The grid set of an ion source weighs about 27 kg and is lifted out of its vacuum chamber by hand for cleaning. It has a handle at each side of its front plate.

- Each handle stands on the flat face of the plate, over two 5.3 mm holes that are 154 mm apart.
- M5 studs come through from behind and stand 9 mm above the face. They also draw the handle down. A 2 mm bore in each stud, open behind the plate, vents the blind hole that it enters.
- One handle alone may have to take the whole 270 N, pulled straight away from the plate at mid-span.
- A gloved hand must fit under it.
- The chamber leaves 124 mm in front of the plate.
- It stays in place while the source runs, in high vacuum beside the beam, and is baked at 150 °C. No paint, plating that flakes, or trapped air pockets along the grip.
- 80 are needed a year.

A solid rod, bent twice, has no weld and no hollow along its grip to trap air. It is 304 stainless.

The diameter follows from one handle taking everything. Treated as a simple beam over the 154 mm span, the rod sees 270 × 154 / 4 = 10,400 N·mm. A 10 mm rod has a section modulus of 98 mm³, so the stress is 106 MPa. With 8 mm it would be 207 MPa, about the yield of soft 304.

The same 10 mm leaves 2.5 mm of wall round the M5 thread in each end. The threads are 12 mm deep, so the 9 mm studs do not bottom before the handle is tight.

The centreline stands 50 mm above the plate, which leaves 45 mm under the grip for a gloved hand. The bends have a 15 mm radius, one and a half diameters, with 124 mm of straight grip between them.

CAD program (CadQuery, mm):

```python
"""Handle."""

import cadquery as cq

PITCH = {2: 0.4, 3: 0.5, 4: 0.7, 5: 0.8, 6: 1, 8: 1.25}
HANDLE_TAP = 12
HANDLE_D = 10
HANDLE_SPAN = 154
HANDLE_H = 50
HANDLE_BEND = 15
HANDLE_ENDS = [(0, -HANDLE_SPAN / 2), (0, HANDLE_SPAN / 2)]
HANDLE_PATH = (
    cq.Workplane("YZ")
    .moveTo(-HANDLE_SPAN / 2, 0)
    .lineTo(-HANDLE_SPAN / 2, HANDLE_H - HANDLE_BEND)
    .tangentArcPoint((HANDLE_BEND, HANDLE_BEND))
    .lineTo(HANDLE_SPAN / 2 - HANDLE_BEND, HANDLE_H)
    .tangentArcPoint((HANDLE_BEND, -HANDLE_BEND))
    .lineTo(HANDLE_SPAN / 2, 0)
)


def holes(places, d, depth):
    return cq.Workplane("XY").pushPoints(places).circle(d / 2).extrude(depth)


def tapped(places, d, depth):
    return holes(places, d, depth).union(holes(places, d - PITCH[d], depth + 3 * PITCH[d]))


result = (
    cq.Workplane("XY", origin=(*HANDLE_ENDS[0], 0))
    .circle(HANDLE_D / 2)
    .sweep(HANDLE_PATH)
    .cut(tapped(HANDLE_ENDS, 5, HANDLE_TAP))
)
```
